At the front of a small robot car a gearmotor stands upright and spins a 70 mm disc on the floor. The part wanted here holds that gearmotor to the frame's front strip.

Datum: the strip's underside, midway between two M4 screws 25.4 mm apart across the car.

- The strip is 12.5 mm wide. More nuts, 8 mm across, sit 25.4 mm to either side of the datum.
- The gearbox's underside is 33.5 mm below the datum. Its two M3 screws enter from below, on the centre line, 7.05 and 24.55 mm ahead.
- The gearmotor fills the space from 3.9 mm ahead of the datum forwards, up to a level 10 mm below the datum. Above that level it begins 6.6 mm ahead.
- A peg under the gearbox begins 7.5 mm left of the centre line.
- The disc's top is 40.2 mm below the datum. The M3 heads are 2.4 mm high.
- Worst load: a wall bump, 14 N rearward, 44.5 mm below the datum and 20.5 mm left of it.
- 10,000 a year; cheap; safe to touch.

The gearbox needs support from below and the strip is above it, so the shape is a Z: flange, web and foot. It is stamped from 1.2 mm S355 with two bends in a progressive die, then powder coated.

Web and foot are one tongue, 12.5 mm wide, which passes the peg by 1.25 mm. With the screw heads the foot ends 3.1 mm above the disc.

The web's front face stands level with the M4 screws. That clears the gearmotor and leaves 2.65 mm between the rear foot hole and its bend. The flange is 15.9 mm deep and keeps 5 mm of steel behind the reliefs beside the tongue. Both bends run along the coil's rolling direction and have an inside radius of 2.7 mm.

The bump bends the top of the web with 14 x 44 = 616 N mm. Its section is 12.5 x 1.2² / 6 = 3.0 mm³, so the stress is about 205 MPa. The sideways offset adds about 50 MPa of shear from twist. Together that is about 225 MPa, below the yield of 355.

The same moment sets the flange's depth. The 616 N mm reach the M4 screws as twist through the two necks behind the reliefs, 308 N mm in each. A flange 13.5 mm deep would leave necks of 2.6 x 1.2 mm. On these that is 308 / (0.25 x 2.6 x 1.2²), about 330 MPa of shear, and S355 yields in shear at about 205. So the flange's rear edge lies 9.65 mm behind the screws, which makes the necks 5 mm wide. The shear is then 308 / (0.28 x 5 x 1.2²), about 153 MPa.

The part in build123d (millimetres):

```python
"""Nose bracket. A Z under the front strip; its origin is the flange's underside, between the screws, 1.2 mm below the brief's datum. The car's front is toward -x and its left toward -y."""

import math
from build123d import *

PITCH = 12.7
STRIP_W = 12.5
STRIP_T = 1  # thickness of the frame's strips
STRIP_CORNER = 2
STRIP_HOLE = 4.4  # for M4 screws, with room for the powder coat
STRIP_HOLES = 7
FORK_X = -(STRIP_HOLES - 1) * PITCH
RAIL_Z = 52  # underside of the frame's side rails, above the floor
FRONT_Z = RAIL_Z - 2 * STRIP_T  # top of the strip that the bracket hangs from
NOSE_Z = FRONT_Z - STRIP_T  # underside of that strip, the brief's datum
DISC_X, FACE_Z = -92, 15.5  # axis of the disc, and the output face of its gearbox
BRACKET_T = 1.2
BEND_R = 2.7  # inside; this wide because the bends lie along the coil's rolling direction
INSIDE_R = 0.5
MOUNT_CLEAR = 3.4  # for M3 screws
WEB_X = 0  # front face of the nose bracket's web, from its screws
FLANGE_BACK = 9.65  # rear edge of the nose bracket's flange, from its screws; leaves necks 5 mm wide behind the reliefs, which a bump twists
RELIEF_W = 1.5  # beside a bend; its round end lies past the bend's start
FOOT_PAST = 13  # beyond the gearbox's middle
FOOT_X = DISC_X - FORK_X  # the gearbox's middle, from the nose bracket's screws
FOOT_Z = FACE_Z - NOSE_Z + BRACKET_T
MOUNT_X = -20.5
MOUNT_SPAN = 17.5
MOUNTS = [(MOUNT_X, side * MOUNT_SPAN / 2) for side in (-1, 1)]


def corners_at(sketch, points):
    return [v for v in sketch.vertices() if any(math.dist((v.X, v.Y), p) < 0.01 for p in points)]


t, half, toe = BRACKET_T, STRIP_W / 2, FOOT_X - FOOT_PAST
root = WEB_X + t + BEND_R
with BuildPart() as bracket:
    with BuildSketch() as flange:
        with Locations((-half, 0)):
            RectangleRounded(half + FLANGE_BACK, 2 * PITCH + STRIP_W, STRIP_CORNER, align=(Align.MIN, Align.CENTER))
        with GridLocations(0, 2 * PITCH, 1, 2):
            Circle(STRIP_HOLE / 2, mode=Mode.SUBTRACT)
        with Locations((root, 0)):
            Rectangle(STRIP_W, STRIP_W + 2 * RELIEF_W, align=(Align.MAX, Align.CENTER), mode=Mode.SUBTRACT)
            with GridLocations(0, STRIP_W + RELIEF_W, 1, 2):
                Circle(RELIEF_W / 2, mode=Mode.SUBTRACT)
        fillet(corners_at(flange, [(-half, side * (half + RELIEF_W)) for side in (-1, 1)]), 2 * INSIDE_R)
    extrude(amount=t)
    with BuildSketch(Plane.XZ) as web:
        Polygon((root + t, t), (WEB_X, t), (WEB_X, FOOT_Z), (toe, FOOT_Z), (toe, FOOT_Z - t), (WEB_X + t, FOOT_Z - t), (WEB_X + t, 0), (root + t, 0), align=None)
        fillet(corners_at(web.sketch_local, [(WEB_X, FOOT_Z), (WEB_X + t, 0)]), BEND_R)
        fillet(corners_at(web.sketch_local, [(WEB_X, t), (WEB_X + t, FOOT_Z - t)]), BEND_R + t)
    extrude(amount=half, both=True)
    fillet(bracket.edges().filter_by(Axis.Z).group_by(Axis.X)[0], STRIP_CORNER)
    with Locations(*[(FOOT_X + y, 0, FOOT_Z) for _, y in MOUNTS]):
        Hole(MOUNT_CLEAR / 2, t)

result = bracket.part
```
